Upper bearing plate of a small gear train, which also stops the crank. Datum: the crank gear's axis and the top of the motor plate.

- Stands on the motor plate, which has 4.6 mm seats, 1.8 mm deep, at (-11, ±12), with room for M3 screws from below.
- Gear shafts at (14.13, ±6.6) end at 13.4 mm; their 3 mm journals go on into bushes 5 mm outside, 3 mm long. Wheels on them are 22.2 mm across.
- Crank gear: 27 mm across, top at 13.4 mm, on a fixed 3 mm pin that ends at 16 mm.
- A 4 mm crank pin, 7.5 mm off centre, rises through the bridge. It must stop at 80° and at -102°, passing through 0°, with up to 600 N.
- A roller turns from 16.1 mm upwards.
- Room: 31 mm wide, back to a circuit board at x = -18.9.
- Yearly quantity: 400.

Roof and legs are one milled piece of aluminium 6061, so the bushes keep their position relative to the spigots without extra posts.

The roof lies from 13.5 to 16 mm: 0.1 mm above the gears and 0.1 mm below the roller. The wheels fill the width at the front, so the two legs stand only at the back. They are hollowed to leave 0.4 mm round the crank gear. Spigots of 4.57 mm locate them in the plate, and M3 threads run up through the spigots into the legs.

An arc slot 4.2 mm wide lets the crank pin through, and its ends are the stops. At 600 N the pin presses with 600 / (4 x 2.5) = 60 MPa, which aluminium bears. This saves separate stop pins, and the stop angles are milled in the same set-up as the bearing holes.

The model, in CadQuery:

```python
"""Gear bridge. Here the crank gear's axis stands at x = -52, y = 0, and the top of the motor plate lies at z = 24."""

from math import asin, cos, degrees, radians, sin, tan
import cadquery as cq


def polar(radius, angle, centre=(0, 0)):
    return centre[0] + radius * cos(radians(angle)), centre[1] + radius * sin(radians(angle))


def both_sides(*points):
    return [(x, side * y) for x, y in points for side in (-1, 1)]


WELL_W = 31
BAY_END = -66.2
BAY_W = 43
PIN_FIT = 0.02
PITCHES = {2.5: 0.45, 3: 0.5, 4: 0.7, 5: 0.8, 6: 0.5, 8: 1}
M3_DEPTH = 7
MODULE = 0.4
SHIFT = 0.3
PINION_TEETH = 12
WHEEL_TEETH = 54
CRANK_TEETH = 66
STAGE, LAST_STAGE = MODULE * (PINION_TEETH + WHEEL_TEETH) / 2, MODULE * (PINION_TEETH + CRANK_TEETH) / 2
SPREAD = degrees(asin(STAGE / 2 / LAST_STAGE))
CRANK_AT = (-52, 0)
FIRST_AT, SECOND_AT = polar(LAST_STAGE, -SPREAD, CRANK_AT), polar(LAST_STAGE, SPREAD, CRANK_AT)
SHAFTS, PIN_D, PIN_L = [FIRST_AT, SECOND_AT], 3, 20
BEARING_D = 5
MOTOR_Z = 20
PLATE_T = 4
BRIDGE_T = 2.5
PLATE_Z, BRIDGE_Z = MOTOR_Z + PLATE_T, MOTOR_Z + PIN_L
ROOF_Z = BRIDGE_Z - BRIDGE_T
PLATE_PLAY = 0.2
PLATE_END = BAY_END + PLATE_PLAY
BRIDGE_SCREWS = both_sides((-63, 12))
SPIGOT_D = 4.6
SPIGOT_H = 1.5
SPIGOT_PLAY = 0.03
THROW = 7.5
CRANK_PIN_D = 4
ARC_SLOT = 4.2
CRANK_OPEN, CRANK_SHUT = 80, -102  # shut, the crank stands 20 degrees past dead centre


def level(z):
    return cq.Workplane("XY", origin=(0, 0, z))


def tapped(size, depth):
    core = (size - PITCHES[size]) / 2
    core_depth = depth + 3 * PITCHES[size]
    return (
        cq.Workplane("XZ")
        .polyline([
            (0, 0),
            (size / 2, 0),
            (size / 2, depth),
            (core, depth),
            (core, core_depth),
            (0, core_depth + core * tan(radians(20))),
        ])
        .close()
        .revolve(360, (0, 0), (0, 1))
    )


def crank_slot():
    """The ends of this slot stop the crank pin."""
    play = degrees((ARC_SLOT - CRANK_PIN_D) / 2 / THROW)
    start, end = CRANK_SHUT + play, CRANK_OPEN - play
    middle = (start + end) / 2
    inner, outer = THROW - ARC_SLOT / 2, THROW + ARC_SLOT / 2
    start_tip = polar(ARC_SLOT / 2, start - 90, polar(THROW, start, CRANK_AT))
    end_tip = polar(ARC_SLOT / 2, end + 90, polar(THROW, end, CRANK_AT))
    return (
        level(ROOF_Z)
        .moveTo(*polar(outer, start, CRANK_AT))
        .threePointArc(polar(outer, middle, CRANK_AT), polar(outer, end, CRANK_AT))
        .threePointArc(end_tip, polar(inner, end, CRANK_AT))
        .threePointArc(polar(inner, middle, CRANK_AT), polar(inner, start, CRANK_AT))
        .threePointArc(start_tip, polar(outer, start, CRANK_AT))
        .close()
        .extrude(BRIDGE_T)
    )


def tip_radius(teeth, shift):
    return MODULE * (teeth / 2 + 1 + shift)


bridge_end = FIRST_AT[0] + 4.5
leg_h = ROOF_Z - PLATE_Z

bridge = (
    level(PLATE_Z)
    .center((PLATE_END + bridge_end) / 2, 0)
    .rect(bridge_end - PLATE_END, WELL_W - 1)
    .extrude(BRIDGE_Z - PLATE_Z)
    .edges("|Z")
    .fillet(3)
)

# Room under the roof, leaving the two legs
under = level(PLATE_Z).center(*CRANK_AT)
bridge = (
    bridge
    .cut(under.center(BAY_W / 2 - 3, 0).rect(BAY_W, BAY_W).extrude(leg_h))
    .cut(under.circle(tip_radius(CRANK_TEETH, -SHIFT) + 0.4).extrude(leg_h))
    .cut(under.rect(BAY_W, 12).extrude(leg_h))
)

# Spigots
bridge = bridge.union(
    level(PLATE_Z - SPIGOT_H).pushPoints(BRIDGE_SCREWS).circle((SPIGOT_D - SPIGOT_PLAY) / 2).extrude(SPIGOT_H)
)

# Crank slot, crank pivot and shaft bearings
bridge = (
    bridge
    .cut(crank_slot())
    .cut(level(ROOF_Z).pushPoints([CRANK_AT]).circle((PIN_D + PIN_FIT) / 2).extrude(BRIDGE_T))
    .cut(level(ROOF_Z).pushPoints(SHAFTS).circle(BEARING_D / 2).extrude(BRIDGE_T))
)

# Screw holes from below
for x, y in BRIDGE_SCREWS:
    bridge = bridge.cut(tapped(3, M3_DEPTH + SPIGOT_H).translate((x, y, PLATE_Z - SPIGOT_H)))

result = bridge
```
